A desktop robot arm turns on a spindle in two 6005 bearings (25 × 47 × 12 mm), one above and one below a flat aluminium plate. Design the housing that holds one bearing; the same piece serves both sides, so 20 a year are needed. Measured from the plate's face, the bearing lies between 1.65 and 13.65 mm, and a 31 mm spacer on the spindle passes through towards the plate. The plate offers eight M3 threads, four for each housing, and four 5 mm dowels on a 60 mm circle, each housing's threads turned 22.5° anticlockwise from the dowels as seen from its own side. The dowels stand 6.8 mm proud on both faces. The arm's tilt puts 440 N sideways on each bearing, and its weight adds 55 N along the axis. Stop pins leave a room 77 mm across, and moving parts begin 14.8 mm from the plate. Use is indoors.

The side load decides this piece. It must pass from bearing to plate without relying on screw friction, so the four dowels take it: 440 / 4 / (5 × 6.3) = 3.5 MPa on the holes, which solid PLA can bear.

I print the ring solid, seat upwards, then bore the seat and ream the dowel holes in one set-up, so that the bearing sits true to the dowels. The seat is 46.95 mm, a light press, and 12 mm deep. Below it a 1.65 mm floor with a 42 mm bore supports only the outer ring and clears the spacer.

The outside is 72 mm, which leaves 12.5 mm of wall round the seat and stays inside the stop pins. The screw heads drop into 6.2 mm counterbores that start 7 mm above the plate, so nothing stands above the 13.65 mm height. Lead-ins of 0.5 mm help the bearing and dowels to start.

CAD program (CadQuery, mm):

```python
"""Bearing ring. One stands on the base plate and one hangs under it; each seats a 6005 bearing, and four dowels in reamed holes take its side load."""

import cadquery as cq

M3, M4, M5, M6 = 3, 4, 5, 6
CLEAR = {M3: 3.4, M4: 4.5, M5: 5.5, M6: 6.6}
BEARINGS = {"6708": (40, 50, 6), "6005": (25, 47, 12), "6805": (25, 37, 7), "608": (8, 22, 7), "688": (8, 16, 5), "685": (5, 11, 5)}
LEAD_IN = 0.5
PRINT_PRESS = 0.05
RING_D, RING_H, RING_SCREW_R, RING_SEAT = 72, 13.65, 30, 7
RING_BORE, RING_DOWEL = 42, 5

_, outside, width = BEARINGS["6005"]

ring = (
    cq.Workplane("XY")
    .circle(RING_D / 2)
    .extrude(RING_H)
    .edges("%CIRCLE")
    .chamfer(LEAD_IN)
)

# A printed seat with its lead-in.
ring = (
    ring.faces(">Z")
    .workplane(origin=(0, 0, 0))
    .cboreHole(RING_BORE, outside - PRINT_PRESS, width)
    .faces(">Z")
    .edges(cq.selectors.RadiusNthSelector(0))
    .chamfer(LEAD_IN)
)

ring = (
    ring.faces(">Z")
    .workplane(origin=(0, 0, 0))
    .polarArray(RING_SCREW_R, 22.5, 360, 4)
    .cboreHole(CLEAR[M3], 6.2, RING_H - RING_SEAT)
)

result = (
    ring.faces("<Z")
    .workplane(origin=(0, 0, 0))
    .polarArray(RING_SCREW_R, 0, 360, 4)
    .cskHole(RING_DOWEL, RING_DOWEL + 2 * LEAD_IN, 90)
)
```
